- Covers the top of a hollow side beam on a rail shuttle, to keep most of what drops in the loading bay off the cables inside.
- Datum: middle of the bay along the beam, and the floor.
- The beam's two upright walls are 80 mm apart, face to face. Their upper edges are flat at 170 mm for 150 mm each way, then rise on a radius of 270.
- Square posts stand between the walls from 420 mm each way.
- Two cross spacers, 115 mm each way, have their tops at 168.1 mm, each with an M6 thread.
- A load carriage sinks into the bay, so the cover may not stand above the walls' edges, screw heads apart.
- No load but its own weight and a dropped tool. Dry, dusty hall.
- 240 a year.

The cover has to follow the walls' curve from below, so I roll it from one strip of 1.9 mm 5052, which bends without cracking, and anodise it. At that thickness it lies on the spacers with its upper face level with the walls' edges.

It is 79 wide, which leaves 0.5 mm to each wall. The inside radius is 270, the same as the edges.

I stop the curve at 70 degrees and add a straight end of 15. Carried on past about 83 degrees, the sheet's outer face would run into the posts. As it is, the ends stay some 9 mm clear of them.

Two 6.6 holes take the M6 screws into the spacers, which is enough for a piece that carries nothing. Two openings of 64 by 40 lie between them, 48 mm either side of the middle.

CAD program (CadQuery, mm):

```python
"""Bay liner."""

import math
import cadquery as cq

BOTH = (1, -1)
SHEET = 1.9
CLEAR = {3: 3.4, 4: 4.5, 5: 5.5, 6: 6.6, 8: 9.0, 10: 11.0}
POST = 80
POST_X = 460
BAY_X = POST_X - POST / 2
BAY_FLOOR, BAY_FLAT = 170, 150
BAY_R = BAY_X - BAY_FLAT
SPACERS = [(115 * s, 0) for s in BOTH]
LINER_WRAP = 70
LINER_R = BAY_R
LINER_LEG = 15  # straight length beyond each bend


def bend(side, r, angle, leg=0):
    """The point (x, z) at this angle round a bend, then `leg` further along its tangent."""
    a = math.radians(angle)
    x = BAY_FLAT + r * math.sin(a) + leg * math.cos(a)
    z = BAY_FLOOR + LINER_R - r * math.cos(a) + leg * math.sin(a)
    return side * x, z


OUTER_R = LINER_R + SHEET

liner = (
    cq.Workplane("XZ")
    .moveTo(*bend(-1, LINER_R, LINER_WRAP, LINER_LEG))
    .lineTo(*bend(-1, LINER_R, LINER_WRAP))
    .threePointArc(bend(-1, LINER_R, LINER_WRAP / 2), bend(-1, LINER_R, 0))
    .lineTo(*bend(1, LINER_R, 0))
    .threePointArc(bend(1, LINER_R, LINER_WRAP / 2), bend(1, LINER_R, LINER_WRAP))
    .lineTo(*bend(1, LINER_R, LINER_WRAP, LINER_LEG))
    .lineTo(*bend(1, OUTER_R, LINER_WRAP, LINER_LEG))
    .lineTo(*bend(1, OUTER_R, LINER_WRAP))
    .threePointArc(bend(1, OUTER_R, LINER_WRAP / 2), bend(1, OUTER_R, 0))
    .lineTo(*bend(-1, OUTER_R, 0))
    .threePointArc(bend(-1, OUTER_R, LINER_WRAP / 2), bend(-1, OUTER_R, LINER_WRAP))
    .lineTo(*bend(-1, OUTER_R, LINER_WRAP, LINER_LEG))
    .close()
    .extrude(POST / 2 - 0.5, both=True)
)

windows = (
    cq.Workplane("XY", origin=(0, 0, BAY_FLOOR - 5))
    .pushPoints([(-48, 0), (48, 0)])
    .rect(64, 40)
    .extrude(10)
    .edges("|Z")
    .fillet(8)
)
holes = (
    cq.Workplane("XY", origin=(0, 0, BAY_FLOOR - 5))
    .pushPoints(SPACERS)
    .circle(CLEAR[6] / 2)
    .extrude(10)
)

result = liner.cut(windows).cut(holes)
```
